Under the canopy of a 9 kg inspection quadcopter, this part carries three electronic units in a row, 166 g in all, each on a 36 mm square adhesive foam pad: a satellite receiver 50 mm across, centred 80 mm ahead of the body's centre; an autopilot 44 mm wide and 70 long, at the centre; and a radio 55 mm wide and 56 long, centred 80 mm behind. It stands 8 mm above a body plate on four M3 standoffs, 34 mm to each side and 78 mm ahead of and behind the centre, and leads from the units' ends must drop past it to the bay below. Posts of 8.2 mm come down from the canopy 45 mm to each side and 115 mm ahead and behind; landings reach 3 g, and 300 are needed a year.

The load is small, 0.166 kg x 3 g = 5 N, so a flat plate is enough. I rout it from 2.5 mm phenolic laminate, which needs no tool of its own and insulates the leads that touch it.

The units reach from 105 mm ahead to 108 mm behind the centre, so a length of 224 mm leaves at least 4 mm at each end. A width of 80 mm leaves 4.3 mm of laminate outside the 3.4 mm screw holes. The screw heads clear the radio by 3.7 mm.

Two slots of 56 x 12 mm, 45 mm ahead of and behind the centre, let the leads down. They lie in the gaps between the units, 17 and 20 mm wide, so no lead is trapped under a case. Their round ends suit the cutter.

The corners have a radius of 8 mm. That keeps them 4.9 mm from the canopy's posts, where square corners would leave 1.7.

CAD program (CadQuery, mm):

```python
"""Deck."""

import math
import cadquery as cq

CLEAR = {2: 2.3, 2.5: 2.8, 3: 3.4, 4: 4.5, 5: 5.5}
PLATE_T = 2.5
DECK_SCREW = (34, 78)
DECK = (80, 224, 8)
DECK_SLOT_Y = 45


def polar(radius, count, start=0):
    return [(radius * math.cos(a), radius * math.sin(a)) for a in (math.radians(start + 360 * k / count) for k in range(count))]


def four(x, y):
    return [(x, y), (-x, y), (-x, -y), (x, -y)]


DECK_HOLES = {CLEAR[3]: four(*DECK_SCREW)}

length, width, corner = DECK
deck = (
    cq.Workplane("XY")
    .box(length, width, PLATE_T, centered=(True, True, False))
    .edges("|Z")
    .fillet(corner)
)
for d, places in DECK_HOLES.items():
    deck = deck.pushPoints(places).circle(d / 2).cutThruAll()
deck = deck.pushPoints(polar(DECK_SLOT_Y, 2, 90)).slot2D(length - 24, 12).cutThruAll()  # for the leads

result = deck
```
